In a drawout circuit breaker's cradle, a carriage plate slides 46 mm front to back and a rail slides beside it. This guide carries the carriage and keeps both upright on the left side.

Distances are inward from the side plate's inner face, up from the cradle's floor and back from the plate's front edge.

- Carriage: 4 mm thick, 5.5 to 9.5 inward, lower edge 55.5 up.
- Rail: 4 mm thick, 10 to 14 inward, lower edge 55.5 up; its stop lug reaches down to 50 and travels the guide's whole length.
- Side plate: 4 mm, with 6.6 mm holes at 42 and 140 back, 51 up. M6 × 12 screws come from outside.
- Room: up to 18 inward, above 44 up, 31 to 187 back.
- Load: 350 N down. Indoors, greased.
- 1,200 a year.

The load is small, so the guide is a plain bar of S235, 17 × 14 × 148 mm, zinc-plated. What matters is where its two grooves lie, and these are milled from above in one clamping.

The wide groove runs from 5.3 to 14.2 mm inward, 0.2 mm clear of the two plates on each side. Its floor is 55.5 up and carries the carriage's edge. Under the rail the groove goes down to 49.5, which lets the stop lug pass with 0.5 mm to spare. A 2.8 mm lip remains on the inner side to keep the rail from leaning in.

The two M6 threads enter from the side plate. The screws reach 8 mm into the guide and the deep groove starts at 9.8, so their ends stay 1.8 mm clear of the moving rail. The guide ends at 180 back, 7 mm before its room does.

The model, in CadQuery:

```python
"""Left lower guide."""

import cadquery as cq

PLAY = 0.2
HALF_W = 264
HEIGHT = 432
SIDE_T = 4
INNER = HALF_W - SIDE_T
BASE_H = 44
RAIL_X = 246
RAIL_T = 4
RAIL_FOOT = 55.5
CARRIAGE_X = 250.5
LOWER_GUIDE_SCREWS = [(42, 51), (140, 51)]
THROUGH = (-600, 600)

LOWER_GROOVES = [((RAIL_X - PLAY - INNER, x + RAIL_T + PLAY - INNER), floor) for x, floor in ((CARRIAGE_X, RAIL_FOOT), (RAIL_X, 49.5))]


def make_right_lower_guide():
    guide = cq.Workplane("XY", origin=(-17, 32, BASE_H + 0.5)).box(17, 180 - 32, 58.5 - (BASE_H + 0.5), centered=False)
    for (left, right), floor in LOWER_GROOVES:  # the deeper one passes the rail's stop lug
        groove = cq.Workplane("XY", origin=(left, THROUGH[0], floor)).box(
            right - left, THROUGH[1] - THROUGH[0], HEIGHT - floor, centered=False
        )
        guide = guide.cut(groove)
    screws = cq.Workplane("YZ").pushPoints(LOWER_GUIDE_SCREWS).circle(6 / 2).extrude(THROUGH[1], both=True)
    return guide.cut(screws)


part = make_right_lower_guide()

result = part.mirror("YZ")
```
